Please design the ring that carries the magnets of an outrunner motor and closes their magnetic circuit. Zero is the shoulder of the aluminium end bell behind it; all lengths run forward from there.

The bell's spigot is 59.08 mm across and 9.2 mm long, and has to carry the ring. The shoulder is 63 mm across. Fourteen magnets with an outer radius of 29.47 mm sit inside from 7.7 to 37.7 mm. Each pole sends about 0.25 mWb into the ring, which splits left and right. A fixed housing begins at 41 mm and must not be touched; end play is up to 0.15 mm.

It turns at up to 8,400 rpm inside a 70 mm cover, on wet streets. 5,000 a year.

The ring has to conduct flux, so it is low-carbon steel, S235. It is bored and turned from tube in one chucking, which keeps the magnets' seat true to the outside and wastes little metal.

The wall decides the size. Half a pole's flux, 0.125 mWb, passes along 2 mm x 30 mm of steel, which makes 2.1 T. A 1.5 mm wall would need 2.8 T, more than the steel carries. With a 59 mm bore, a 0.08 mm press fit on the spigot, the outside is then 63 mm, flush with the bell and 3.5 mm clear of the cover.

The length of 40.5 mm leaves 0.5 mm to the housing, well over the end play.

Chamfers of 0.3 mm at both ends of the bore lead in the spigot and the magnets. The ring is phosphated all over and painted black outside against rust; the bore stays free of paint for fit and glue.

The model, in FreeCAD:

```python
"""Can. Its z points forward from zero at the front end, so the bell's shoulder, the brief's zero, is at z = -40.5."""

import FreeCAD as App
import Part
from FreeCAD import Vector

MOTOR_D = 63
LEAD_IN = 0.3
CAN_L = 40.5
CAN_BORE = 59


def rims(shape, *places):
    """The round edges at these (diameter, level) pairs."""
    circles = [e for e in shape.Edges if isinstance(e.Curve, Part.Circle)]
    return [e for d, z in places for e in circles if abs(2 * e.Curve.Radius - d) < 0.01 and abs(e.Curve.Center.z - z) < 0.01]


can = Part.makeCylinder(MOTOR_D / 2, CAN_L, Vector(0, 0, -CAN_L))
can = can.cut(Part.makeCylinder(CAN_BORE / 2, CAN_L, Vector(0, 0, -CAN_L)))
can = can.makeChamfer(LEAD_IN, rims(can, (CAN_BORE, 0), (CAN_BORE, -CAN_L), (MOTOR_D, 0)))

result = can
Part.show(result)
```
